Air has to be moved lengthwise through a closed pump case to cool its 100 W motor. Datum: the shaft's shoulder, z toward the shaft's end.
- Shaft: 8 mm, stepping down at z = 0 to a knurled end 6 mm long, about 6.3 mm over the knurl. The fan is pressed on and carries no screw.
- Fixed ring round the fan: 62.7 mm smallest bore, from z = -3 to beyond z = 15.
- Speed: 2,800 rpm, one direction.
- Flow: aim for 2.5 l/s through louvres, to be measured.
- Surrounding air: up to 40 °C, plus the motor's heat.
- Yearly need: 5,000.

The ring sets the diameter. At 60 mm the blades keep at least 1.3 mm from it, enough for runout but narrow enough to limit leakage past the tips.

PA6 is tough enough to stay pressed on a knurl without cracking. The 6 mm bore is 6 mm deep, as long as the knurled end, and the hub face stops on the shaft's shoulder. Beyond it the hole opens to 7 mm.

Five twisted blades rise 9 mm. They widen toward the tip, so the blade lies flatter where it moves faster. Seen along the axis they do not overlap: at the rim they cover about 120 mm of a 188 mm circumference. A mould with two halves can therefore form them without slides.

The blades are 2 mm thick along the axis. The 26 mm hub is hollowed from its open side, which avoids a thick lump that would sink and warp.

The part in CadQuery (millimetres):

```python
"""Fan. Origin on the open side of the hub, which is pressed over the shaft's knurl up to its shoulder."""

import cadquery as cq

TIP_L = 6
FAN_D, FAN_H, FAN_HUB, FAN_BORE, BLADES = 60, 11, 26, 6, 5
BLADE = [(11, 11), (31, 25)]  # radius and width at root and tip


def fan_blade(under, over):
    """A twisted blade along +x, between two heights measured from its underside."""
    (root_r, root_w), (tip_r, tip_w) = BLADE

    def section(w):
        return [(-w / 2, under), (w / 2, FAN_H - 2 + under), (w / 2, FAN_H - 2 + over), (-w / 2, over)]

    return (
        cq.Workplane("YZ", origin=(root_r, 0, 0))
        .polyline(section(root_w)).close()
        .workplane(offset=tip_r - root_r)
        .polyline(section(tip_w)).close()
        .loft()
    )


def turned(points):
    """A profile of (radius, height) points, revolved about the shaft."""
    return cq.Workplane("XZ").polyline(points).close().revolve(360, (0, 0, 0), (0, 1, 0))


blade = fan_blade(0, 2).intersect(cq.Workplane("XY").circle(FAN_D / 2).extrude(FAN_H, both=True))

fan = turned([(0, 0), (FAN_HUB / 2, 0), (FAN_HUB / 2 - 0.1, FAN_H), (0, FAN_H)])
for i in range(BLADES):
    fan = fan.union(blade.rotate((0, 0, 0), (0, 0, 1), i * 360 / BLADES))

fan = fan.cut(turned([(5.5, 0), (FAN_HUB / 2 - 1.8, 0), (FAN_HUB / 2 - 2, FAN_H - 2), (5.7, FAN_H - 2)]))
fan = fan.cut(
    turned([(0, 0), (FAN_BORE / 2, 0), (FAN_BORE / 2, TIP_L), (3.5, TIP_L), (3.6, FAN_H), (0, FAN_H)])
)

result = fan
```
